- Connects the plunger of a hand pump to the lever that drives it.
- The lever's fork has two 3 mm cheeks, 12.5 mm apart inside and 18.5 mm outside. The plunger's head between them is 12 mm wide. All three holes are 7.2 mm.
- The plunger pushes up with as much as 8 kN on every stroke, and the lever swings 53° about it.
- On one side an oil tank leaves 8.75 mm free beyond the cheek; the other side is open.
- A user with simple tools must be able to take it out to service the pump.
- Rain and mud.
- Quantity: 50,000 a year.

Bending decides this pin, not shear. Half the load, 4 kN, acts with an arm of 4.75 mm between cheek and plunger head, which gives about 565 MPa on a 7 mm diameter. Shear is only 104 MPa. So the pin is cold headed from 23MnB4 and hardened to class 10.9, with a yield near 940 MPa.

It has one head, 10.5 mm across and 2.2 mm high, which goes on the open side. The other end reaches 5.5 mm past the cheek, inside the 8.75 mm that the tank leaves. A 1.5 mm cross hole there, 1.3 mm beyond the cheek, takes a spring clip of 1.2 mm wire. Pull the clip and the pin slides out toward the open side. The tip is chamfered to find its way through three holes.

The model, in CadQuery:

```python
"""Pivot pin."""

import cadquery as cq

PIN_D = 7
CLIP_ROOM = 1.3
PIN_TAIL = 5.5
SOCKET_T = 3
CHEEK_GAP = 12.5
CHEEK_X = CHEEK_GAP / 2 + SOCKET_T


def turned(*profile):
    """Revolves a profile of (diameter, z) points about Z."""
    return (
        cq.Workplane("XZ")
        .polyline([(d / 2, z) for d, z in profile])
        .close()
        .revolve(360, (0, 0, 0), (0, 1, 0))
    )


CLIP_HOLE = 1.5


def flat_head(d):
    return [(d, 0), (1.5 * d, 0), (1.5 * d, 1.4), (1.5 * d - 2, 2.2), (0, 2.2)]


def pin_profile(grip):
    end = -grip - PIN_TAIL
    return [(0, end), (PIN_D - 1.2, end), (PIN_D, end + 0.8), *flat_head(PIN_D)]


grip = 2 * CHEEK_X

clip_hole = (
    cq.Workplane("YZ")
    .center(0, -grip - CLIP_ROOM)
    .circle(CLIP_HOLE / 2)
    .extrude(PIN_D, both=True)
)

result = turned(*pin_profile(grip)).cut(clip_hole)
```
